A spindle motor hangs from a machine head by this flange, shaft horizontal. Datum: the head's seat, z towards the motor, y up, x right seen from the motor's rear; sizes in mm.

- Head: FF265 seat, spigot ⌀230 j6 × 4, four M12 bolts on a ⌀265 circle at 45°.
- Motor's front shield: face at z 26, with a nose ⌀191.99 reaching forward to z 12. Its M12 threads are at (110, 61) and every quarter turn from there.
- A bearing cover ⌀191.4 fills the middle from z -4 to 11.7 and must stay visible from the front.
- Nothing may stand proud of the seat except the spigot.
- Load: 600 N m of tilt from weight and belt, 260 N m of torque.
- The fitter must be able to force a stuck motor off its seat.
- Coolant splashes; 3,000 a year.

The flange must centre two things on one axis and hold a heavy motor out from its seat. A thick iron plate does that stiffly. I sand-cast it with its bore cast in, then turn spigot and bore and drill it.

The outline is a 250 mm square with its corners cut to a ⌀316 circle, which leaves 18 mm of iron outside each 14.5 mm mounting hole. The bore is 192 mm straight through, so the nose and the cover share it. Its rear edge has a 1.5 mm chamfer as a lead-in.

The shield's screws go in from the seat side. Their 20 mm pockets are 13 mm deep, so a 12 mm head lies 1 mm below the seat, with 13 mm of iron under it. The pockets' chamfered mouths clear the spigot by 0.5 mm. Tilt pulls the worst screw with about 2 kN, little for an M12. Two M8 jacking threads lie opposite each other, outside the spigot.

CAD program (CadQuery, mm):

```python
"""Flange."""

import cadquery as cq

HALF = 125  # half the width of the flange
EDGE, FINE_EDGE = 0.5, 0.3  # chamfers on the cut edges that a hand meets
COVER_Y = -4
FLANGE_T = 26
FLANGE_CORNER_D, MOUNT_CIRCLE, MOUNT_HOLE, NOSE_D = 316, 265, 14.5, 192
SPIGOT_D, FLANGE_BOLT_AT = 230, (110, 61)  # the standard's spigot, 230 j6 x 4, and a screw outside it on each side
BOLT_HOLE, BOLT_SINK_D, BOLT_SINK, JACK_AT = 13.5, 20, 13, (88, 114.5)


def bolt_places(first):
    x, y = first
    return [(x, y), (-y, x), (-x, -y), (y, -x)]


flange = (
    cq.Workplane("XY")
    .rect(2 * HALF, 2 * HALF)
    .extrude(FLANGE_T)
    .intersect(cq.Workplane("XY").circle(FLANGE_CORNER_D / 2).extrude(FLANGE_T))
    .faces("|Z")
    .edges()
    .chamfer(EDGE)
)
spigot = cq.Workplane("XY").circle(SPIGOT_D / 2).extrude(COVER_Y).faces("<Z").edges().chamfer(1)
nose = cq.Workplane("XY").circle(NOSE_D / 2).extrude(3 * FLANGE_T / 2, both=True)
flange = flange.union(spigot).cut(nose)
for end, size in (("<Z", EDGE), (">Z", 1.5)):
    flange = flange.faces(end).edges(cq.selectors.RadiusNthSelector(0)).chamfer(size)

mount_holes = (
    cq.Workplane("XY").polarArray(MOUNT_CIRCLE / 2, 45, 360, 4).circle(MOUNT_HOLE / 2).extrude(FLANGE_T)
)
bolts = cq.Workplane("XY").pushPoints(bolt_places(FLANGE_BOLT_AT))
bolt_holes = bolts.circle(BOLT_HOLE / 2).extrude(FLANGE_T)
bolt_sinks = (
    cq.Workplane("XY").pushPoints(bolt_places(FLANGE_BOLT_AT)).circle(BOLT_SINK_D / 2).extrude(BOLT_SINK)
)
flange = flange.cut(mount_holes).cut(bolt_holes).cut(bolt_sinks)

# the mouths on both faces, not the floors of the sinks
flange = (
    flange.edges("%CIRCLE")
    .filter(lambda e: e.radius() <= BOLT_SINK_D / 2 + 0.01 and abs(e.Center().z - BOLT_SINK) > 1)
    .chamfer(FINE_EDGE)
)

jack_holes = (  # M8, to jack the motor off its seat
    cq.Workplane("XY").pushPoints([JACK_AT, (-JACK_AT[0], -JACK_AT[1])]).circle(4).extrude(FLANGE_T)
)

result = flange.cut(jack_holes)
```
